A drone's battery pack, 220 x 160 x 76 mm and 3.8 kg, rides on top of the spray tank and leaves forwards. Design its carrier, with the pack's centre as datum, x forward and y left. The tank offers five bosses with M4 threads, at (±40, ±62) and (146, -70) mm. Three 25 mm straps go round pack and carrier at x = -80, 0 and 80. Foam 6 mm thick lies under the pack and at both ends, where something must stop it from sliding. A socket with a 32 x 16 mm body and two M3 screws 42 mm apart faces inward across the pack's path; it is centred at x = 161, 21 mm above the bosses, with its mounting face about 100 mm to the right. Spray mist reaches all of it. 200 a year.

Floor, end stops and socket mount can all come from one sheet, so the tray is laser-cut from 1.5 mm 5052, which bends without cracking, and anodised.

The floor is 220 x 176 mm, wide enough for strap slots just outside the pack. The straps pass under the floor and hold the pack down. Ten windows save weight.

At each end a lip 100 mm wide and 20 mm high is bent up, 6 mm from the pack to leave room for the foam. The pack is lifted over the front lip and slid out.

The socket stands on an upright tab, 54 mm wide and 35 mm high, on a wing at the front right. At y = -100 mm it lies outside the pack's 80 mm half width, so the pack passes it. The fifth boss sits under this wing and takes the push of plugging in.

The model, in build123d:

```python
"""Battery tray."""

from build123d import *

M3_CLEAR = 3.4
M4_CLEAR = 4.5


def four(x, y):
    return [(sx * x, sy * y) for sx in (1, -1) for sy in (1, -1)]


SHEET_T, BEND_R = 1.5, 2
BATTERY = (220, 160, 76)
STRAP_XS, STRAP_W, STRAP_T, MAT_T = (-80, 0, 80), 25, 1.5, 6
TRAY_L, TRAY_W, TRAY_SPOTS = 220, 176, four(40, 62) + [(146, -70)]
LIP_X = BATTERY[0] / 2 + MAT_T - BEND_R
LIP_W = 100
LIP_H = 20
TRAY_TAB, TRAY_TAB_H, TAB_Y, WING_Y = (134, 188), 35, -98, -60  # the socket's tab stands on a wing beside the pack's way out; its bend begins at TAB_Y
PLUG_X = sum(TRAY_TAB) / 2
PLUG_Z = 21
PLUG_BODY = (32, 16)
PLUG_SCREW = 21


def outline(points, plane=Plane.XY, corner=0, inset=0):
    with BuildSketch(plane) as s:
        with BuildLine():
            Polyline(*points, close=True)
        make_face()
        if inset:
            offset(amount=-inset, kind=Kind.INTERSECTION)
        if corner:
            fillet(s.vertices(), corner)
    return s.sketch


def discs(spots, d, plane=Plane.XY):
    with BuildSketch(plane) as s:
        with Locations(*spots):
            Circle(d / 2)
    return s.sketch


def tray_floor():
    (start, end), root = TRAY_TAB, STRAP_XS[-1]
    with BuildSketch() as s:
        RectangleRounded(TRAY_L, TRAY_W, 10)
        Rectangle(2 * LIP_X, LIP_W)
        add(outline([(root, -TRAY_W / 2), (start, -TRAY_W / 2), (start, TAB_Y), (end, TAB_Y), (end, WING_Y), (root, WING_Y)]))
        with Locations(*((x, k * (BATTERY[1] + STRAP_T) / 2) for x in STRAP_XS for k in (1, -1))):
            SlotOverall(STRAP_W + 4, STRAP_T + 1.5, mode=Mode.SUBTRACT)
        with GridLocations(40, 52, 5, 2):
            RectangleRounded(30, 44, 8, mode=Mode.SUBTRACT)
        add(discs(TRAY_SPOTS, M4_CLEAR), mode=Mode.SUBTRACT)
    return s.sketch


def tray_tab(plane):
    """The upright tab that carries the battery socket; its heights count from the tray's underside."""
    with BuildSketch(plane) as s:
        with Locations((PLUG_X, SHEET_T + BEND_R)):
            Rectangle(TRAY_TAB[1] - TRAY_TAB[0], TRAY_TAB_H - SHEET_T - BEND_R, align=(Align.CENTER, Align.MIN))
        fillet(s.vertices().group_by(Axis.Y)[-1], 3)
        with Locations((PLUG_X, PLUG_Z)):
            RectangleRounded(*(size + 0.5 for size in PLUG_BODY), 1, mode=Mode.SUBTRACT)
        add(discs([(PLUG_X + k * PLUG_SCREW, PLUG_Z) for k in (1, -1)], M3_CLEAR), mode=Mode.SUBTRACT)
    return s.sketch


def tray_lip(plane):
    with BuildSketch(plane) as s:
        with Locations((0, SHEET_T + BEND_R)):
            Rectangle(LIP_W, LIP_H - SHEET_T - BEND_R, align=(Align.CENTER, Align.MIN))
        fillet(s.vertices().group_by(Axis.Y)[-1], 5)
    return s.sketch


with BuildPart() as p:
    extrude(tray_floor(), SHEET_T, dir=(0, 0, 1))
    edge = outline([(TRAY_TAB[0], 0), (TRAY_TAB[1], 0), (TRAY_TAB[1], SHEET_T), (TRAY_TAB[0], SHEET_T)], Plane.XZ.offset(-TAB_Y))
    revolve(edge, Axis((0, TAB_Y, SHEET_T + BEND_R), (-1, 0, 0)), 90)
    extrude(tray_tab(Plane.XZ.offset(BEND_R - TAB_Y)), SHEET_T)
    for k in (1, -1):
        end = Plane((k * LIP_X, 0, 0), (0, k, 0), (k, 0, 0))
        edge = outline([(-LIP_W / 2, 0), (LIP_W / 2, 0), (LIP_W / 2, SHEET_T), (-LIP_W / 2, SHEET_T)], end)
        revolve(edge, Axis((k * LIP_X, 0, SHEET_T + BEND_R), (0, -k, 0)), 90)
        extrude(tray_lip(end.offset(BEND_R)), SHEET_T)

result = p.part
```
